The right wing of a hand-launched glider needs an end piece that takes the scrapes when a tip touches the grass. One a year.

Datum: x outboard from the wing panel's inner joint, y aft from the nose, z up from the flat underside. The wing ends at x = 1,438 with a flat-bottomed section: leading edge at y = 743, trailing edge at y = 858 and 1.5 mm thick, 14.4 mm at its thickest. Your piece must continue that surface. Two 4 mm steel pins stand 15 mm out of the wing's end face, at (y, z) = (756, 6) and (812, 5.5).

Allow for a 50 N push up or down at the outer end. Mass matters here, as it is 2 m from the centreline. The wing itself is light foam, 60 kg/m³, under thin glass cloth. The section above is the foam's; the cloth adds 0.25 mm on top and 0.15 mm below, and stops at the end face.

Foam would crush on stones, and a dense plastic would put weight where it slows the roll. Cedar is light, tougher than the foam, and can be sanded or filled after a scrape. At about 0.38 g/cm³ the solid block weighs some 17 g, so hollowing it isn't worth the work.

I rout it from a block. The inner face repeats the foam's section, so the wing's cloth stands 0.25 mm proud of it above and 0.15 mm below; epoxy filler, feathered out over the cedar, takes up that step. Over 43 mm the leading edge sweeps back from y = 743 to 756, while the trailing edge runs straight on, so the chord drops from 115 to 102 mm.

Two 4.1 mm holes, 15.5 mm deep, take the pins with glue and 0.5 mm to spare at the bottom. A 50 N push at the end gives 50 x 43 = 2,150 N mm. If the glued face failed, the two pins would see 2,150 / 12.6 = 171 MPa, which steel stands, but the foam round their other halves would not. It crushes at about 0.9 MPa, so two pins 15 mm deep in it hold some 2 x 0.9 x 4 x 15² / 4 = 405 N mm, or 9 N at the end. They only line the tip up.

The glued face falls short as well: even as a solid section it has a modulus of some 1,900 mm³, so the foam sees 2,150 / 1,900 = 1.1 MPa. Glue alone would miss the 50 N, so a band of 160 g/m² glass cloth in epoxy goes right round the joint, over the feathered filler, 20 mm onto the wing's cloth and 20 mm onto the cedar. With top and bottom some 10 mm apart it takes 2,150 / 10 = 215 N a side; over 60 mm of its width, 0.15 mm thick, that is 24 MPa, which the cloth stands. The lap sees 215 / (60 x 20) = 0.18 MPa in shear, which is little for epoxy. The band adds about 3 g, and a scrape that cuts it calls for a new one. It is laid once the tip is glued to the wing, so the model below is the bare cedar.

The model, in CadQuery:

```python
"""Right tip.

It is the left tip mirrored, so outboard is negative x here: the piece runs from x = -1438 to -1481. y and z are as in the brief.
"""

from math import atan, cos, sin
import cadquery as cq

FOIL = [(0, 2.8), (1.25, 4.85), (2.5, 5.9), (5, 7.3), (10, 9), (20, 10.75), (30, 11.2), (40, 10.9), (50, 9.95), (60, 8.45), (68, 6.8), (100, 0)]
FACET = atan(FOIL[-2][1] / (100 - FOIL[-2][0]))  # slope of the flat run to the trailing edge
FLAT_FROM = 0.05
EDGE_T = 1.5  # trailing edges are blunt
TE_Y = 858
TIP = [(1438, 743, TE_Y), (1481, 756, TE_Y)]
PIN_L = 30
PIN_HOLE = 4.1
TIP_PINS = [(756, 6), (812, 5.5)]


def foil_wire(x, le, te):
    """Upper curve, facet, trailing edge, underside and chin of the wing section."""
    points = [(le + u * (te - le) / 100, EDGE_T + v * (te - le) / 100) for u, v in FOIL]
    ways = [(0, 1), (cos(FACET), -sin(FACET))]
    return (
        cq.Workplane("YZ", origin=(x, 0, 0))
        .spline(points[:-1], tangents=ways, scale=False)
        .lineTo(*points[-1])
        .lineTo(te, 0)
        .lineTo(le + FLAT_FROM * (te - le), 0)
        .bezier([(le, 0), points[0]], includeCurrent=True)
        .wire()
        .val()
    )


def wing_body(rows):
    return cq.Workplane(obj=cq.Solid.makeLoft([foil_wire(*row) for row in rows], True))


PIN_DEEP = PIN_L / 2 + 0.5


def make_left_tip():
    # A wooden block that takes the scrapes of landing. Once it is glued on, a band of glass cloth round the joint holds it to the wing
    pin_holes = (
        cq.Workplane("YZ", origin=(TIP[0][0], 0, 0))
        .pushPoints(TIP_PINS)
        .circle(PIN_HOLE / 2)
        .extrude(PIN_DEEP, both=True)
    )
    return wing_body(TIP).cut(pin_holes)


result = make_left_tip().mirror("YZ")
```
